One end of a trolley's driven roller needs a hub that joins tube, flange, bearing and chain wheel. The roller tube's end is the datum, outward positive. The tube's bore is 92 mm. A flange disc, 7.9 mm thick with an 80.4 mm hole, lies against the tube's end and is welded on. A 6204 bearing (47 × 14 mm) ends at 25.9 mm; a fixed 25 mm axle runs on through the hub. The chain wheel is 5.3 mm thick with its middle at 21 mm, bore 52 mm, and four holes for M5 on a 63 mm circle. A fixed leg stands at 31 mm. The bearing carries 1.3 kN plus 660 N of chain pull, and peak torque is 27 N m. Wet floor; 100 a year.

Everything here must run true to one axis, so I turn the hub from S235, which also welds well. A 91.7 mm plug enters the tube by 14 mm and centres it. An 80 mm collar takes the flange disc.

The chain wheel sits against a shoulder at 18.35 mm, on a 51.95 mm pilot. Four M5 screws hold it; at 27 N m each takes 27 / 0.0315 / 4 = 214 N. Their holes are 15 mm deep.

The bearing reaches out into the pilot, so chain pull acts close to its middle. That leaves a ring of only 2.5 mm round the bearing, 7.6 mm long. The chain wheel sits 0.05 mm loose on it and doesn't stiffen it, so the ring must hold alone. If it took the whole 1.96 kN, its two sides would see 1960 / (2 × 2.5 × 7.6) = 52 MPa, and the tight seat adds at most 0.033 / 47 × 210,000 = 147 MPa. That makes 199 MPa, where S235 in so thick a bar yields at 215. Behind the bearing the bore narrows to 40 mm, which gives the outer ring a shoulder and clears the axle. The seat is 46.98 mm, tight because the outer ring turns under the load, and is bored after welding since heat would distort it.

CAD program (CadQuery, mm):

```python
"""Drive hub."""

import cadquery as cq

T8 = 7.94
CHAMFER = 0.5
RAIL_GAUGE, PIPE_D, RAIL_PLAY = 425, 51, 3
TREAD_D = 100
TREAD_WALL = 4
FLANGE_IN = (RAIL_GAUGE + PIPE_D) / 2 + RAIL_PLAY
FLANGE_OUT = FLANGE_IN + T8
LEG_IN = 254
DRIVE_LEG_IN = 272
AXLE_GAP = LEG_IN - FLANGE_OUT
BALL_D = 47
BALL_W = 14
BALL_SEAT = BALL_D - 0.02  # N7, since the outer ring turns under the load; bored after welding
HUB_PLUG_D, HUB_PLUG_L, HUB_D, HUB_BORE = TREAD_D - 2 * TREAD_WALL - 0.3, 14, 80, 40
TOOTH_W = 5.3
TRAVEL_CHAIN_X = -262
SPROCKET_PILOT, SPROCKET_PCD, SPROCKET_SCREWS = 52, 63, 4
DRIVE_HUB_SHOULDER = -TRAVEL_CHAIN_X - TOOTH_W / 2 - FLANGE_IN
DRIVE_HUB_END = DRIVE_LEG_IN - AXLE_GAP - FLANGE_IN


def half_section(*corners):
    """A turned part's section through corners (diameter, z)."""
    return cq.Workplane("XZ").polyline([(d / 2, z) for d, z in corners]).close()


def hub_bore(end):
    c = CHAMFER
    return [(BALL_SEAT + 2 * c, end), (BALL_SEAT, end - c), (BALL_SEAT, end - BALL_W), (HUB_BORE, end - BALL_W), (HUB_BORE, -HUB_PLUG_L)]


HUB_PLUG = [(HUB_PLUG_D - 2, -HUB_PLUG_L), (HUB_PLUG_D, 1 - HUB_PLUG_L), (HUB_PLUG_D, 0), (HUB_D, 0)]
SPROCKET_HOLE_DEPTH = 15

seat, end, pilot = DRIVE_HUB_SHOULDER, DRIVE_HUB_END, SPROCKET_PILOT - 0.05
hub = half_section(
    *HUB_PLUG,
    (HUB_D, seat - 6),
    (HUB_D - 8, seat - 4),
    (HUB_D - 8, seat),
    (pilot, seat),
    (pilot, end - CHAMFER),
    (pilot - 2 * CHAMFER, end),
    *hub_bore(end),
).revolve(360, (0, 0, 0), (0, 1, 0))
sprocket_holes = (
    cq.Workplane("XY", origin=(0, 0, seat))
    .polarArray(SPROCKET_PCD / 2, 45, 360, SPROCKET_SCREWS)
    .circle(5 / 2)
    .extrude(-SPROCKET_HOLE_DEPTH)
)

result = hub.cut(sprocket_holes)
```
